One end piece shall serve both ends of two spring struts that balance a robot's arm. Everything is measured from the pin's axis.

- A bush of 25 × 28 × 20 mm turns on the pin, in a fork with a 20.4 mm gap. The fork's floor is 20 mm away, and its cheeks are rounded at 19 mm.
- The compression spring starts at 28 mm. Its bore is 33 mm, its outside 50 or 53 mm, its push up to 5 kN.
- At one end of a strut a tube of 30 × 4 mm starts at 32 mm, threaded M24 × 1.5 inside. At the other a 16 mm rod has its shoulder at 48 mm and a 16 mm long M12 end.

The strut leans far over in its fork as the arm moves. 1,200 a year.

Making one piece fit tube and rod means putting both threads on the same nose: M24 × 1.5 outside for the tube, M12 inside, 19 mm deep, for the rod. Nearly 5 mm of wall stays between them at the relief groove.

C45 bar suits it, since all but the flats and the cross bore is turned. The eye is 38 mm across, rounded at its end, and clears the fork's floor by at least 0.5 mm at any lean. Two flats bring it to the bush's 20 mm. The 28 mm bore leaves 5 mm of wall in the middle, but only 2.2 mm beside the flats, where the turned eye is narrower. That is enough to hold the bush: the spring's push reaches the pin through the 8 mm between bore and flange.

The spring stands on a 50 mm flange. This begins 22 mm from the pin, so it passes the cheeks with over 2 mm to spare at any lean. A 30 mm step above it keeps the spring central and stops the tube.

CAD program (CadQuery, mm):

```python
"""Strut eye. Both ends of both struts: the spring stands on its flange, and either the tube is screwed onto its nose or the rod into it."""

import cadquery as cq

FINE = 1.5  # pitch of the fine threads

STRUT_BUSH = (25, 28, 20)
STRUT_EYE_R, STRUT_SEAT, STRUT_STEP, STRUT_NOSE, STRUT_THREAD = 19, 28, 32, 48, 24  # seats of spring, tube and rod, from the pin
STRUT_TUBE = (30, 4)
RELIEF = 3.15

ROD_THREAD = 16

flange = STRUT_SEAT - 6
root = round(STRUT_THREAD - 1.5 * FINE, 1)

eye = (
    cq.Workplane("XZ")
    .moveTo(0, -STRUT_EYE_R)
    .lineTo(1, -STRUT_EYE_R)
    .tangentArcPoint((STRUT_EYE_R, -1), relative=False)
    .lineTo(STRUT_EYE_R, flange)
    .lineTo(46 / 2, flange)
    .lineTo(50 / 2, flange + 2)
    .lineTo(50 / 2, STRUT_SEAT)
    .lineTo(STRUT_TUBE[0] / 2, STRUT_SEAT)
    .lineTo(STRUT_TUBE[0] / 2, STRUT_STEP)
    .lineTo(root / 2, STRUT_STEP)
    .lineTo(root / 2, STRUT_STEP + RELIEF)
    .lineTo(STRUT_THREAD / 2, STRUT_STEP + RELIEF)
    .lineTo(STRUT_THREAD / 2, STRUT_NOSE - 1)
    .lineTo(STRUT_THREAD / 2 - 1, STRUT_NOSE)
    .lineTo(0, STRUT_NOSE)
    .close()
    .revolve(360, (0, 0, 0), (0, 1, 0))
)

# flat cheeks on both sides of the eye
width = 20 - STRUT_BUSH[2] / 2
middle = (20 + STRUT_BUSH[2] / 2) / 2
cheeks = (
    cq.Workplane("XY", origin=(0, 0, -STRUT_EYE_R))
    .pushPoints([(0, -middle), (0, middle)])
    .rect(40, width)
    .extrude(STRUT_EYE_R + flange)
)
eye = eye.cut(cheeks)

# bore for the bush
bore = cq.Workplane("XZ").circle(STRUT_BUSH[1] / 2).extrude(STRUT_EYE_R, both=True)
eye = eye.cut(bore)

# hole for the rod
eye = eye.faces(">Z").workplane(origin=(0, 0, STRUT_NOSE)).hole(12, ROD_THREAD + 3)

result = eye
```
